Fixed base of a six-axis arm, 400 a year, for dry indoor cells. It takes 200 N m of overturning (the shoulder joint's peak of 110 N m, and its push of some 275 N at z 320) and 96 N m of twist.

Datum: bench face and vertical axis, x forward.
- Bench: M10 on a 150 mm square; 6 mm dowels at x 75, y ±55.
- Top, z 250: drive flange with 119.8 mm spigot, eight M5 on 144 mm, 4 mm zero pin at x −77.
- Rear, x −102: connector box, M4 at y/z ±30/65, ±55.5/84, ±55.5/196, ±30/215. A motor unit 92 mm wide enters here between z 76 and 206.
- Stop block: two M6 at x −94, y ±12.5, z 219.
- Tooling on both sides, y ±80: M10 at x ±40, z 180; 6 mm dowel between; downward-facing edge at z 170.
- Underneath: 164 mm cover, four M4 on 153 mm.
- Earth strap: M5.

Overturning puts only 200 / 0.15 = 1,330 N on a pair of bench bolts, so the many faces and the hollow inside decide the shape. I sand cast it in A356-T6, mill the joint faces and paint the rest.

The column is an octagon, 146 mm across with 7 mm walls. A neck at the rear lets the motor unit in; its 10 mm walls give the box's M4 threads a rim. The mould parts on the middle plane, so both side pads draw freely, and one core forms column and neck.

The top ring is 15 mm deep, for the M5 threads and a 120 mm bore round the spigot. The foot is 180 mm square and 16 mm thick, with bolt seats milled at 14 mm. Its 12 mm holes leave location to the dowels. A recess 4.5 mm deep keeps the bottom cover and its screw heads off the bench.

The model, in CadQuery:

```python
"""Pedestal."""

from math import acos, cos, pi, radians, sin, tan
import cadquery as cq

X, Y, Z = cq.Vector(1, 0, 0), cq.Vector(0, 1, 0), cq.Vector(0, 0, 1)
PITCH = {4: 0.7, 5: 0.8, 6: 1, 10: 1.5}
DRAFT = tan(radians(1.1))  # on cast and moulded walls that look square
STOCK = 2.5  # on cast faces that are machined
LEAD_IN = 0.5
ZERO_D = 4


def at_x(x, points):
    return [(x, y, z) for y, z in points]


def at_y(y, points):
    return [(x, y, z) for x, z in points]


def at_z(z, points):
    return [(x, y, z) for x, y in points]


def polar(r, angle):
    return r * cos(radians(angle)), r * sin(radians(angle))


def circle(pcd, count, phase=0):
    return [polar(pcd / 2, phase + 360 * k / count) for k in range(count)]


def box(u0, u1, v0, v1):
    return [(u0, v0), (u1, v0), (u1, v1), (u0, v1)]


def both_u(points):
    """The points and their mirror images in u, as one closed run."""
    return [*points, *[(-u, v) for u, v in reversed(points) if u]]


def both_v(points):
    return [*points, *[(u, -v) for u, v in reversed(points) if v]]


FOOT, FOOT_THICK, FOOT_PITCH, FOOT_SEAT, FOOT_SEAT_HEIGHT = 180, 16, 150, 28, 14
FOOT_RELIEF = box(-35, 35, -10, 8)
SEAT_INSIDE = FOOT / 2 - FOOT_SEAT
FOOT_SEATS = [
    [(s * (SEAT_INSIDE - 6), FOOT_SEAT_HEIGHT, 8), (s * 110, FOOT_SEAT_HEIGHT), (s * 110, 34), (s * (SEAT_INSIDE - 6), 34, 8)]
    for s in (1, -1)
]
COLUMN, COLUMN_WALL, COLUMN_TOP, COLUMN_BORE, COLUMN_RING = 146, 7, 250, 120, 15  # wall, bore and ring
NECK_FACE = -102
NECK_WALL = 10
NECK = both_u([(0, 59.2), (40, 60), (62, 82), (62, 198), (40, 220), (0, 220.8)])
PAD, PAD_FACE, PAD_HEIGHT, PAD_EDGE = box(-50, 50, 167, 194), 80, 180, 170
PAD_STEP = box(-62, 62, PAD_EDGE - 22, PAD_EDGE)
BOTTOM_RECESS, BOTTOM_DEPTH, BOTTOM_THICK = 166, 4.5, 1.5
REAR_RIB = both_v([(-60, 16), (-73, 16), (-82, 7), (-82.2, 0)])
ZERO_PIN = -77
STOP_X = -94
STOP_SEAT = 219
STOP_LENGTH = 16
STOP_WIDTH = 40
STOP_POCKET = box(NECK_FACE - 12, STOP_X + STOP_LENGTH / 2 + 2, -STOP_WIDTH / 2 - 4, STOP_WIDTH / 2 + 4)
EARTH_SEAT, EARTH_FACE = box(46, 64, -10, 26), FOOT / 2 - 1.5  # for the cell's earth strap, on the foot's +y side
BOX_SCREWS = both_u([(30, 65), (55.5, 84), (55.5, 196), (30, 215)])
BOX_FLANGE = 3


def outline(plane, offset, points, r=0, by=0):
    """A closed run of lines with rounded corners, moved outward; a point's third number is its own radius."""
    flat = [cq.Vector(*p[:2]) for p in points]
    corners = []
    for before, p, after in zip(flat[-1:] + flat, flat, flat[1:] + flat[:1]):
        a, b = (p - before).normalized(), (after - p).normalized()
        corners.append(p + (a + b).cross(Z) * (by / (1 + a.dot(b))))
    ends = []
    for before, p, after, given in zip(corners[-1:] + corners, corners, corners[1:] + corners[:1], points):
        radius = given[2] if len(given) > 2 else r
        a, b = (before - p).normalized(), (after - p).normalized()
        half = acos(max(-1.0, min(1.0, a.dot(b)))) / 2
        if radius < 0.05 or half > radians(87.5):
            ends.append((p,))
        else:
            ends.append(
                (p + a * (radius / tan(half)), p + (a + b).normalized() * (radius / sin(half) - radius), p + b * (radius / tan(half)))
            )
    run = cq.Workplane(plane).workplane(offset=offset).moveTo(ends[0][-1].x, ends[0][-1].y)
    for end in ends[1:] + ends[:1]:
        run = run.lineTo(end[0].x, end[0].y)
        if len(end) > 1:
            run = run.threePointArc((end[1].x, end[1].y), (end[2].x, end[2].y))
    return run.close()


def prism(plane, points, low, high, r=0, by=0):
    """low and high are along +x, +y or +z."""
    way = -1 if plane == "XZ" else 1
    return outline(plane, way * low, points, r, by).extrude(way * (high - low))


def drafted(points, low, high, r=0, by=0):
    """A prism along y that is widest towards the parting at y = 0."""
    wires = [outline("XZ", -y, points, r, by - abs(y) * DRAFT).val() for y in (low, high)]
    return cq.Workplane(obj=cq.Solid.makeLoft(wires, True))


def turned(profile):
    """A half section of (r, z) points, revolved about Z."""
    return cq.Workplane("XZ").polyline(profile).close().revolve(360, (0, 0, 0), (0, 1, 0))


def hole_tools(points, way, d, depth, kind="through", lead=0):
    """Equal holes from their mouths; way points out of the piece. Blind holes end in a 140 degree point."""
    r = d / 2
    mouth = [(0, 0), (r + lead, 0), (r, -lead)] if lead else [(0, 0), (r, 0)]
    if kind == "through":
        end = [(r, -depth), (0, -depth)]
    else:
        core = (d - (PITCH[d] if kind == "tap" else 0.2)) / 2
        drilled = depth + (1.6 * PITCH[d] if kind == "tap" else 0.6)
        end = [(r, -depth), (core, -depth), (core, -drilled), (0, -drilled - core * tan(radians(20)))]
    tool = turned(mouth + end).val()
    return cq.Compound.makeCompound([tool.moved(cq.Plane(origin=p, normal=way).location) for p in points])


def tapped(points, way, m, length, grip):
    """Blind threads for equal screws; grip is what they clamp."""
    return hole_tools(points, way, m, length - grip + 1.6 * PITCH[m], "tap")


def roofed_octagon(across):
    """An octagon whose front and rear faces lean away from y = 0."""
    half, corner = across / 2, across / 2 * tan(pi / 8)
    return both_v(
        [(half + corner * DRAFT, 0), (half, corner), (corner, half), (-corner, half), (-half, corner), (-half - corner * DRAFT, 0)]
    )


def blended(body, feature, blend):
    """Joins the feature to the body and fillets the seam between them."""
    old = cq.Compound.makeCompound(body.edges().vals() + feature.edges().vals())

    def on_seam(edge):
        p = edge.positionAt(0.5)
        return p.y < -0.01 and 5 < p.z < COLUMN_TOP and cq.Vertex.makeVertex(p.x, p.y, p.z).distance(old) > 1e-3

    return body.union(feature).edges().filter(on_seam).fillet(blend)


def pedestal_blank():
    half, rise = FOOT / 2, FOOT / 2 * DRAFT
    side = drafted(box(NECK_FACE, FOOT, 0, COLUMN_TOP), -100, 0, by=STOCK + 1.2)
    foot = prism("XY", both_v([(half + rise, 0), (half, half), (-half, half), (-half - rise, 0)]), -10, 30, 8)
    foot = foot.intersect(prism("YZ", both_u([(FOOT, -20), (FOOT, FOOT_THICK - rise), (0, FOOT_THICK + rise)]), -FOOT, FOOT))
    pad = drafted(PAD, -PAD_FACE - STOCK, -45, 3, PAD_FACE * DRAFT)
    # One half, up to the parting: neck, side pad, foot and rear rib blend into the column
    blank = prism("XY", roofed_octagon(COLUMN), 0, COLUMN_TOP + 6, 4).intersect(side)
    for feature, blend in (
        (prism("YZ", NECK, NECK_FACE - 6, -20, 8), 5),
        (pad, 3),
        (foot, 4),
        (prism("XY", REAR_RIB, STOP_SEAT - 5, COLUMN_TOP + 6), 2),
    ):
        blank = blended(blank, feature.intersect(side), blend)
    return blank.mirror("XZ", union=True)


def pedestal_room():
    column = prism("XY", roofed_octagon(COLUMN - 2 * COLUMN_WALL), -40, COLUMN_TOP - COLUMN_RING, 8)
    return column.union(prism("YZ", NECK, NECK_FACE - 40, -20, 6, -NECK_WALL))


pedestal = (
    pedestal_blank()
    .cut(pedestal_room())
    .intersect(prism("XZ", box(NECK_FACE, FOOT, 0, COLUMN_TOP), -FOOT, FOOT))
    .cut(cq.Workplane("XY").circle(BOTTOM_RECESS / 2).extrude(BOTTOM_DEPTH))
    .cut(
        turned(
            [
                (0, COLUMN_TOP - COLUMN_RING - 1),
                (COLUMN_BORE / 2, COLUMN_TOP - COLUMN_RING - 1),
                (COLUMN_BORE / 2, COLUMN_TOP - LEAD_IN),
                (COLUMN_BORE / 2 + LEAD_IN, COLUMN_TOP),
                (0, COLUMN_TOP),
            ]
        )
    )
    .cut(prism("XY", STOP_POCKET, STOP_SEAT, STOP_SEAT + 3, 5.5))
    .cut(prism("XZ", EARTH_SEAT, EARTH_FACE, FOOT))
)

for s in (1, -1):
    # Side pad with its bearing edge, bolt seats and the relief in the foot
    pedestal = pedestal.cut(prism("XZ", PAD, s * PAD_FACE, s * (PAD_FACE + 5), by=5))
    pedestal = pedestal.cut(prism("XZ", PAD_STEP, s * (PAD_FACE - 5), s * (PAD_FACE + 5)))
    for seat in FOOT_SEATS:
        pedestal = pedestal.cut(prism("XZ", seat, s * SEAT_INSIDE, s * FOOT))
    pedestal = pedestal.cut(prism("XZ", FOOT_RELIEF, s * (FOOT / 2 - 1.5), s * FOOT, 4))
    pad_threads = at_y(s * PAD_FACE, [(-40, PAD_HEIGHT), (40, PAD_HEIGHT)])
    pedestal = pedestal.cut(hole_tools(pad_threads, Y * s, 10, 16, "tap", lead=1))
    pedestal = pedestal.cut(hole_tools(at_y(s * PAD_FACE, [(0, PAD_HEIGHT)]), Y * s, 6, 10, "ream"))

foot_holes = box(-FOOT_PITCH / 2, FOOT_PITCH / 2, -FOOT_PITCH / 2, FOOT_PITCH / 2)
for tools in (
    hole_tools(at_z(0, foot_holes), Z * -1, 12, FOOT_THICK + 1),
    hole_tools(at_z(0, [(75, -55), (75, 55)]), Z * -1, 6, FOOT_THICK + 1.5),
    hole_tools(at_z(COLUMN_TOP, [(ZERO_PIN, 0)]), Z, ZERO_D, 8, "ream"),
    tapped(at_z(BOTTOM_DEPTH, circle(153, 4, 22.5)), Z * -1, 4, 8, BOTTOM_THICK),
    tapped(at_z(COLUMN_TOP, circle(144, 8, 22.5)), Z, 5, 14, 5),
    hole_tools(at_z(STOP_SEAT, [(STOP_X, -12.5), (STOP_X, 12.5)]), Z, 6, NECK_WALL + 1),
    tapped(at_x(NECK_FACE, BOX_SCREWS), X * -1, 4, 10, BOX_FLANGE),
    hole_tools(at_y(EARTH_FACE, [(55, 8)]), Y, 5, 10, "tap"),
):
    pedestal = pedestal.cut(tools)

result = pedestal
```
